Design the pivot on which the rear end of a link turns, inside the side wall of a truck's lifting frame. Take the wall's inner face as zero and measure inwards.

The wall is 8 mm weldable structural steel. The link is a flat bar with a pressed-in dry bush of 20 mm bore and 25 mm length, centred at 44 mm. Its eye has a radius of 22 mm. There is nothing on the inboard side to support the pivot's free end, and the link has to come off inwards for service.

The link pulls or pushes with up to 5 kN along its length and swings 47° at every lift. The hall is dry; the bush gets no grease. Two go in each truck, so 240 a year.

The pivot stands out from the wall on one side only, so bending decides its shape. It is turned in one piece from S355, which welds well to the wall.

A foot 44 mm in diameter and 31.3 mm long carries the load out to the link. The weld round it sees 5 kN × 44 mm = 220 Nm, about 26 MPa on the foot's section. From the shoulder on, the journal is 19.94 mm in diameter. The bush's middle is only 12.7 mm beyond the shoulder, so the journal bends with 63.5 Nm, or 82 MPa.

Pressure in the bush is 5,000/(20 × 25) = 10 MPa, low enough to leave the journal unhardened.

A circlip keeps the link on and comes off with pliers. Its groove leaves 25.4 mm to the shoulder, which gives the 25 mm bush 0.4 mm of end play. The journal ends 3.7 mm past the groove with a 1 mm chamfer to lead the bush on.

The model, in CadQuery:

```python
"""Link stub. Its axis is z, measured outwards from the truck's middle: the wall's inner face is at z = 382, and inwards is towards smaller z."""

import cadquery as cq

BODY_Y = 390
CASE_T = 8
PIN_D = 20
PIN_PLAY = 0.06
BUSH_L = 25
LINK_Y = 338
CASE_IN = BODY_Y - CASE_T

face, end, r = LINK_Y + BUSH_L / 2 + 0.2, LINK_Y - BUSH_L / 2 - 0.2, (PIN_D - PIN_PLAY) / 2

result = (
    cq.Workplane("XZ")
    .polyline([
        (0, end - 5), (r - 1, end - 5), (r, end - 4), (r, end - 1.3),
        (9.5, end - 1.3), (9.5, end), (r, end), (r, face),
        (21, face), (22, face + 1), (22, CASE_IN), (0, CASE_IN),
    ])
    .close()
    .revolve(360, (0, 0, 0), (0, 1, 0))
)
```
